A robot carries a steel rack on a flat, painted aluminium plate, 596 x 750. Two grip pieces, one to each side of the plate's middle line, must keep the rack from sliding. They should be one and the same piece, turned round.

- Rack and load weigh 3.1 kN. Braking pulls with 1.2 m/s², and ramps are 5%.
- The rack rests on 30 mm square tubes: lengthwise at 190 to each side of the middle line, and crosswise 105 ahead of and 155 behind the plate's middle.
- The plate's countersunk screws, 11.2 across, lie 88 to each side, at 70 and 200 ahead of and behind the middle. They must stay within reach of a key.
- Lowered, the bare plate is 12 below the rack's tubes, and at least 8 must stay free.

Floor dirt and some oil are to be expected. 600 pieces yearly.

Braking and slope together pull with 316 kg × 1.2 + 3,100 × 0.05 = about 530 N. Dry rubber on painted steel, at a coefficient of 0.5, holds 1,550 N. With oil between, a smooth sheet can fall to 0.1 and then holds only 310 N, 220 too little. So the pad is a ribbed sheet 3 thick, with grooves 1 deep and 2 wide every 5, across the robot's travel, to let the oil out from under the tubes: it has 1.5 to go to a groove, where on a smooth sheet it has up to 15 to a tube's edge. The ribs need a coefficient of 530 / 3,100 = 0.17. That they reach it with oil about is still to be tried: on the first pair, an oiled rack with its full load must stand a pull of 530 N. NBR stands the oil.

It is cut from the 3 mm ribbed sheet with a laser. That leaves 9 of the 12 free under the rack.

Each pad is 170 x 700 with corners of 10, centred 150 from the middle line. It reaches from 65 to 235 and so lies under the lengthwise tube at 190 and a good length of both crosswise ones. It is glued flat over its whole face, so the pull never peels an edge far.

Four holes of 14 leave the plate's screws open, with 1.4 around each head. They are symmetrical fore and aft, so one pad turned by half a turn fits the other side.

The part in FreeCAD (millimetres):

```python
"""Plate pad. It grips the rack, and leaves the plate's screws open. Its grooves let oil out from under the rack's tubes.

The origin is the middle of its underside, 150 to the right of the plate's middle; +y is ahead.
"""

import FreeCAD as App
import Part
from FreeCAD import Vector

PLATE_PAD, PLATE_PAD_T, PLATE_PAD_X = (170, 700), 3, 150
GROOVE_W, GROOVE_DEPTH, GROOVE_PITCH = 2, 1, 5  # of the ribbed sheet, across the robot's travel
BEAM_SCREW_Y = (-200, -70, 70, 200)
POST_X = 88
SINK_D = 11.2

pad = Part.makeBox(*PLATE_PAD, PLATE_PAD_T, Vector(-PLATE_PAD[0] / 2, -PLATE_PAD[1] / 2, 0))
pad = pad.makeFillet(10, [e for e in pad.Edges if e.BoundBox.ZLength > PLATE_PAD_T / 2])

holes = [
    Part.makeCylinder(SINK_D / 2 + 1.4, PLATE_PAD_T + 2, Vector(POST_X - PLATE_PAD_X, y, -1))
    for y in BEAM_SCREW_Y
]
pad = pad.cut(holes)

groove_count = PLATE_PAD[1] // GROOVE_PITCH - 1
grooves = []
for i in range(groove_count):
    y = (i - (groove_count - 1) / 2) * GROOVE_PITCH
    corner = Vector(-PLATE_PAD[0] / 2 - 1, y - GROOVE_W / 2, PLATE_PAD_T - GROOVE_DEPTH)
    grooves.append(Part.makeBox(PLATE_PAD[0] + 2, GROOVE_W, GROOVE_DEPTH + 1, corner))
pad = pad.cut(grooves)

result = pad
Part.show(result)
```
